Walls of polypropylene and polyethylene up to 4 mm thick have to be torn into strips no wider than 40 mm by a shredder with two shafts, 168 mm apart, that turn against each other at 29.6 and 26.9 rpm. This cutter must fit either shaft, on a hexagon 79.8 mm across flats with its corners turned to 88 mm, and its edges must lead the hexagon's corners by 15 degrees, as one step of a spiral; it works in a 31.5 mm slot between two cutters of the other shaft, over a spacer 120 mm in diameter, and 19 cutters and spacers are clamped together on each shaft. A jam can put 3,330 Nm into a single cutter; each machine has four with this lead, or 480 a year.

The slot sets the thickness. At 30.5 mm the cutter has 0.5 mm on each side and shears strips about 31 mm wide. A diameter of 210 mm overlaps the opposite cutters by 42 mm and clears their spacer by 168 - 105 - 60 = 3 mm.

Three hooks stand 120 degrees apart, which is every second corner of the hexagon, so all three lead by the same 15 degrees. Each is 19 mm deep with a face raked by 20 degrees. Punching a tongue from a 4 mm wall takes (30.5 + 2 x 19) x 4 x 30 MPa = 8.2 kN; a jam puts 3,330 / 0.105 = 31.7 kN on a tip. An 8.5 mm radius at the hook's foot spreads that load.

D2 is milled, hardened and ground. The bore's corners are rounded to 8.5 mm, because sharp ones would start cracks in hard steel. Both sides are flat, so the cutter can be turned over for the other shaft. Thicknesses agree within 0.01 mm, so 19 discs drift by 0.19 mm at most.

The part in build123d (millimetres):

```python
"""Cutter B."""

from math import cos, radians, sin, sqrt
from build123d import *

PITCH = 62
CUTTER_D, CUTTER_ROOT_D, HOOKS, STAGGER, SIDE_GAP = 210, 172, 3, 15, 0.5
HOOK_RAKE, GULLET_R = 20, 8.5
CUTTER_T = PITCH / 2 - SIDE_GAP
HEX_AF = 80
HEX_R = 8.5


def polar(radius, angle):
    return radius * cos(radians(angle)), radius * sin(radians(angle))


def hex_bore():
    with BuildSketch() as sketch:
        RegularPolygon(HEX_AF / 2, 6, major_radius=False)
        fillet(sketch.vertices(), HEX_R)
    return sketch.sketch


def hook(angle=0):
    """Raked face, gullet and relieved back, from the edge of one hook to that of the next; each edge is a wedge of 63 degrees."""
    tip, root, rake = CUTTER_D / 2, CUTTER_ROOT_D / 2, radians(HOOK_RAKE)
    face_l = tip * cos(rake) - sqrt((root + GULLET_R) ** 2 - (tip * sin(rake) - GULLET_R) ** 2)
    with BuildLine():
        face = PolarLine(polar(tip, angle), face_l, angle + 180 + HOOK_RAKE)
        centre = face @ 1 + Vector(polar(GULLET_R, angle + 90 + HOOK_RAKE))
        gullet = TangentArc(face @ 1, centre.normalized() * root, tangent=face % 1)
        back = TangentArc(gullet @ 1, polar(tip, angle + 360 / HOOKS), tangent=gullet % 1)
    return [face, gullet, back]


def hook_angles(index):
    return [index * STAGGER + k * 360 / HOOKS for k in range(HOOKS)]


index = 1

with BuildPart() as part:
    with BuildSketch():
        make_face([edge for angle in hook_angles(index) for edge in hook(angle)])
        add(hex_bore(), mode=Mode.SUBTRACT)
    extrude(amount=CUTTER_T / 2, both=True)

result = part.part
```
